Four ball guides keep the halves of a stamping die in line. This part is the outer track of one guide, fixed in the lower shoe. Heights are from the shoe's top face.

- Seat: a 54 mm bore through the 49 mm shoe. Nothing may stand out below.
- Inside runs a 38 mm post in a cage of 4 mm balls. There may be no play: the balls are to be squeezed by 0.02 mm on the diameter.
- The cage is 90 mm long. Its lower end is 12 mm up at the bottom of the stroke and 42 mm up at the top, and balls must carry throughout.
- A 44 mm washer on the post's tip goes down to -31 mm.
- With the tool closed, the upper shoe is 156 mm up.
- The stroke is 60 mm, 60 to 100 times a minute, with side load from a cutting force 12 mm off centre. Grease once a shift.
- Yearly need: 80.

Balls touch their track at points, so the track must be hard. I take bearing steel 100Cr6, turned, hardened to 60 HRC and ground, with the bore honed.

The bore follows from the guide: 38 + 2 x 4 - 0.02 = 45.98 mm. It also lets the 44 mm washer pass with 1 mm a side. A 1 mm chamfer at the top leads the balls in.

The bushing rises 60 mm above the shoe. At the top of the stroke the cage starts 42 mm up, so 18 mm of it is still inside. The balls never run lower than 12 mm above the shoe, so they stay clear of the part of the bore that the press fit squeezes.

The seat is 54.04 mm, a 0.04 mm press fit, and tapers over its first 2 mm to start straight. It is 45 mm long and ends 4 mm above the shoe's underside. A 58 mm collar rests on the shoe and sets the height. A groove 0.3 mm deep and 2 mm wide runs round the seat right up to the collar, so that the grinding wheel runs out past the seat's end. A groove that stops even 0.5 mm short leaves a land in the corner that the wheel can't clear, and that can hold the collar off the shoe. The groove's corners have a 0.2 mm radius, as sharp ones can crack in hardening. The radius at the collar ends at 53.84 mm diameter, so it stays clear of the edge of the shoe's 54 mm bore.

The model, in FreeCAD:

```python
"""Guide bushing. z = 0 is the seat's lower end, 45 mm below the shoe's top face."""

import FreeCAD as App
import Part
from FreeCAD import Vector

EDGE = 1
NECK_W, NECK_DEPTH, NECK_R = 2, 0.3, 0.2  # run-out for the wheel, right up to the collar; radius in its corners
PRESS = 0.04
POST_D = 38
BALL_D = 4
BALL_SQUEEZE = 0.02  # on the diameter, so that the balls roll without play
BUSH_BORE, BUSH_D, BUSH_H, BUSH_SEAT, BUSH_SEAT_L = POST_D + 2 * BALL_D - BALL_SQUEEZE, 58, 60, 54, 45
NECK_D = BUSH_SEAT + PRESS - 2 * NECK_DEPTH


def turned(profile, bore=0):
    """Revolves a profile of (diameter, z), listed from the bottom up, about z."""
    points = [(bore / 2, profile[0][1]), *[(d / 2, z) for d, z in profile], (bore / 2, profile[-1][1])]
    section = Part.makePolygon([Vector(x, 0, z) for x, z in points + points[:1]])
    return Part.Face(section).revolve(Vector(0, 0, 0), Vector(0, 0, 1), 360)


BUSH = [(BUSH_SEAT - EDGE, 0), (BUSH_SEAT + PRESS, 2 * EDGE), (BUSH_SEAT + PRESS, BUSH_SEAT_L - NECK_W),
        (NECK_D, BUSH_SEAT_L - NECK_W + NECK_DEPTH), (NECK_D, BUSH_SEAT_L), (BUSH_D, BUSH_SEAT_L),
        (BUSH_D, BUSH_SEAT_L + BUSH_H - EDGE), (BUSH_D - 2 * EDGE, BUSH_SEAT_L + BUSH_H)]

bushing = turned(BUSH, BUSH_BORE)
neck_corners = [e for e in bushing.Edges
                if isinstance(e.Curve, Part.Circle)
                and abs(e.Curve.Radius - NECK_D / 2) < 1e-4]
bushing = bushing.makeFillet(NECK_R, neck_corners)  # against cracks in hardening
bore_rim = [e for e in bushing.Edges
            if isinstance(e.Curve, Part.Circle)
            and abs(e.Curve.Radius - BUSH_BORE / 2) < 1e-4
            and e.CenterOfMass.z > BUSH_SEAT_L]
bushing = bushing.makeChamfer(EDGE, bore_rim)  # leads the balls in

result = bushing
Part.show(result)
```
